A rubber skirt, 306 mm long and 3 mm thick, closes the rear of a sweeper's brush tunnel and must be pressed evenly against a 2 mm steel wall. Three M4 × 8 screws come through the wall from behind, 33 mm above the floor, one on the centre line and one 125 mm to each side; the skirt's top is 40 mm above the floor and its lower part must stay free to bend. Revolving bristles pass about 26 mm in front of the wall, grit strikes this face all day, hands touch it when the skirt is changed, and the shop's tumbler takes pieces up to 300 mm; 200 a year.

With the screw heads behind the wall, the clamp itself has to be the nut. I laser-cut a flat strip of S235, 4 mm thick and 14 mm high, and tap three M4 holes along its middle. After 2 mm of wall and 3 mm of rubber, an M4 × 8 screw has 3 mm left, so it ends inside the strip and no tip catches string or litter.

The strip runs from 26 to 40 mm above the floor: level with the skirt's top, with the rubber free below. Together with the skirt it stands 7 mm off the wall, well clear of the bristles.

Its length is 296 mm, which leaves 5 mm of rubber unclamped at each end and lets the piece be tumbled. That dulls the laser's edges for hands and rubber alike. Zinc plating follows.

CAD program (build123d, mm):

```python
"""Long strip. Its origin is the middle screw's axis, 33 above the floor, on the face that meets the rubber; y points up, z toward the bristles."""

from build123d import *

CUT = Mode.SUBTRACT
PLATE = 4
SKIRT_SCREW_Z = 33
STRIP_W = 14
LONG_SKIRT = (306, (-125, 0, 125))
LONG_STRIP = (296, LONG_SKIRT[1])  # short enough for the tumbler


def rounded(width, length, radius, at=(0, 0), front=None):
    with BuildSketch() as outline:
        with Locations(at):
            Rectangle(width, length)
        fillet(outline.vertices().group_by(Axis.Y)[0], front or radius)
        fillet(outline.vertices().filter_by(lambda v: v.Y > at[1] + length / 2 - 0.01), radius)
    return outline.sketch


def discs(points, diameter):
    """Round holes in the sketch in hand."""
    with Locations(*points):
        Circle(diameter / 2, mode=CUT)


def strip(size, low, high, thickness, hole):
    length, screws = size
    with BuildPart() as band:
        with BuildSketch():
            add(rounded(length, high - low, 2, (0, (low + high) / 2 - SKIRT_SCREW_Z)))
            discs([(x, 0) for x in screws], hole)
        extrude(amount=thickness)
    return band.part


STRIP_Z = (SKIRT_SCREW_Z - STRIP_W / 2, SKIRT_SCREW_Z + STRIP_W / 2)

result = strip(LONG_STRIP, *STRIP_Z, PLATE, 4)
```
